The lower arm of a welding robot has a round window, 132 mm across, through which its shoulder screws are tightened, and this part closes it against spatter and knocks. Around the window lies a milled land out to 158 mm in diameter, with four M4 threads, 9 mm deep, on a 144 mm circle at 45° to the arm's length; the screw heads inside stay 30 mm below the land. It carries no load but moves with the arm, comes off for service, and is needed 300 times a year.

Nothing presses on this cover and nothing stands up behind it, so a flat disc does the job.

I make it 156 mm across. That overlaps the window by 12 mm all round, stays 1 mm inside the land's edge, and leaves 6 mm from each hole's centre to the rim. Four plain 4.5 mm holes match the threads.

The sheet is 3 mm 5052-H32, stiff enough for handling and knocks. The disc weighs about 57,100 mm³ × 2.7 × 10⁻⁶ kg/mm³ = 0.15 kg; steel of the same thickness would weigh nearly three times that.

Laser cutting gives outline and holes in one step without a tool. The disc is then deburred and painted like the arm.

CAD program (FreeCAD, mm):

```python
"""Shoulder cap."""

import math
import FreeCAD as App
import Part
from FreeCAD import Vector

ARM_L = 590  # J2 to J3
CLEARANCE = {3: 3.4, 4: 4.5, 5: 5.5, 6: 6.6, 8: 9, 10: 11, 16: 18}


def polar(radius, angle):
    return radius * math.cos(math.radians(angle)), radius * math.sin(math.radians(angle))


def ring(pcd, count, start=0):
    return [polar(pcd / 2, start + k * 360 / count) for k in range(count)]


CAP_T = 3
ARM_HUBS = [(0, 176, 132), (ARM_L, 132, 92)]  # z, diameter of the inner face, window for the screws

hub = 0
window = ARM_HUBS[hub][2]

cap = Part.makeCylinder(window / 2 + 12, CAP_T)
holes = [Part.makeCylinder(CLEARANCE[4] / 2, CAP_T + 2, Vector(x, y, -1)) for x, y in ring(window + 12, 4, 45)]

result = cap.cut(holes)
Part.show(result)
```
